We need the outer wall of a bench-top hot-water cabinet, 2,000 a year, for a warm, damp clinic. It stands round a base 456 x 402 mm, whose underside is 14 mm above the bench, and carries a rim whose top sheet has its underside at 465 mm and whose skirt is 459.4 x 405.4 mm inside with 29.7 mm corners; a full tank hangs from that rim, 600 N in all. With x from the middle, to the right as seen from the front, and z from the bench, the front takes a snap-in switch (22 wide x 30 high, at 0, 87), and the rear a power inlet (27.5 x 20, at 115, 50), two 12 mm fuse holders with a flat below (at 97 and 133, 82), a thermostat (6 mm stem at 0, 60, M4 screws 14 mm each side) and a drain valve (17 mm tail at -105, 46, M4 screws 25 mm each side).

The wall has to carry 600 N at its top edge and hold every fitting on a flat. I make it from 1 mm 304 stainless, 458 x 404 mm outside, which fits tight round the base and leaves 0.7 mm under the skirt.

All openings are laser cut in the flat blank. Then 10 mm lips are folded in along the top of each side, the four 29 mm corners are rolled, and one TIG seam closes the wall in the middle of the front left corner, clear of the openings. The lips end 10 mm before the corners begin, and the corners stop 3 mm below the rim's sheet, so only the lips carry it.

They are 1,412 mm long together: 0.42 N/mm, and about 23 MPa even if it all acts at their tips. The fuse holes have a flat 5.5 mm below centre, so that the holders can't turn. The thermostat's hole is 9 mm and the valve's 20 mm, which leaves room to line them up.

The model, in OpenSCAD:

```openscad
// Housing.

$fn = 96;

T = 1;
SEAM = 0.1; // root gap of the upright butt welds
M4_CLEAR = 4.5;
WIDTH = 458;
DEPTH = 404;
CORNER = 29;
TOP = 466;
FOOT_H = 14;
LIP = 10; // turned in under the rim
DRAIN_X = -105;
SWITCH_Z = 87;
SWITCH_CUT = [22, 30];
// IEC 60320 C14
INLET_X = 115;
INLET_Z = 50;
INLET_CUT = [27.5, 20];
// a flat keeps each holder from turning
FUSE_GAP = 36;
FUSE_Z = 82;
FUSE_HOLE = 12.3;
FUSE_FLAT = 5.5;
STAT_Z = 60;
STAT_SCREWS = 28;
STAT_HOLE = 9;
VALVE_Z = 46;
VALVE_SCREWS = 50;
VALVE_HOLE = 20;
FUSES = [for (s = [-1, 1]) [INLET_X + s * FUSE_GAP / 2, FUSE_Z]];
STAT_FIXINGS = [for (s = [-1, 1]) [s * STAT_SCREWS / 2, STAT_Z]];
VALVE_FIXINGS = [for (s = [-1, 1]) [DRAIN_X + s * VALVE_SCREWS / 2, VALVE_Z]];
REAR_HOLES = [
    [concat(STAT_FIXINGS, VALVE_FIXINGS), M4_CLEAR],
    [[[0, STAT_Z]], STAT_HOLE],
    [[[DRAIN_X, VALVE_Z]], VALVE_HOLE]
];

// A wall with rolled corners, by its outside sizes, butt welded in one corner.
module shell(width, depth, corner, z0, z1, seam_side) {
    flats = [width - 2 * corner, depth - 2 * corner];
    translate([0, 0, z0])
        linear_extrude(z1 - z0)
            difference() {
                offset(r = corner) square(flats, center = true);
                offset(r = corner - T) square(flats, center = true);
                translate(seam_side * flats / 2)
                    rotate(45)
                        square([2 * corner + 2, SEAM], center = true);
            }
}

// The lip of one wall, folded inwards with a centre line radius of 1.5 T.
module folded_lip(across, length) {
    x = across / 2;
    z = TOP - T;
    bend = [x - 2 * T, z - 2 * T];
    step = 360 / $fn;
    rotate([90, 0, 0])
        linear_extrude(length, center = true)
            polygon(concat(
                [[x, TOP - LIP]],
                [for (a = [0:step:90]) bend + 2 * T * [cos(a), sin(a)]],
                [[x - LIP, z], [x - LIP, z - T]],
                [for (a = [90:-step:0]) bend + T * [cos(a), sin(a)]],
                [[x - T, TOP - LIP]]
            ));
}

// Cuts take their outline in x and z.
module front_cut() {
    rotate([90, 0, 0]) linear_extrude(DEPTH) children();
}

module rear_cut() {
    translate([0, DEPTH, 0]) front_cut() children();
}

difference() {
    union() {
        shell(WIDTH, DEPTH, CORNER, FOOT_H, TOP - 4 * T, -1);
        for (turn = [0, 180]) {
            rotate(turn) folded_lip(WIDTH, DEPTH - 2 * (CORNER + LIP));
            rotate(turn + 90) folded_lip(DEPTH, WIDTH - 2 * (CORNER + LIP));
        }
    }

    front_cut()
        translate([0, SWITCH_Z]) square(SWITCH_CUT, center = true);

    // rear wall
    rear_cut() {
        translate([INLET_X, INLET_Z]) square(INLET_CUT, center = true);

        for (p = FUSES)
            translate(p)
                intersection() {
                    circle(d = FUSE_HOLE);
                    translate([-FUSE_HOLE, -FUSE_FLAT])
                        square([2 * FUSE_HOLE, FUSE_HOLE]);
                }

        for (holes = REAR_HOLES, p = holes[0])
            translate(p) circle(d = holes[1]);
    }
}
```
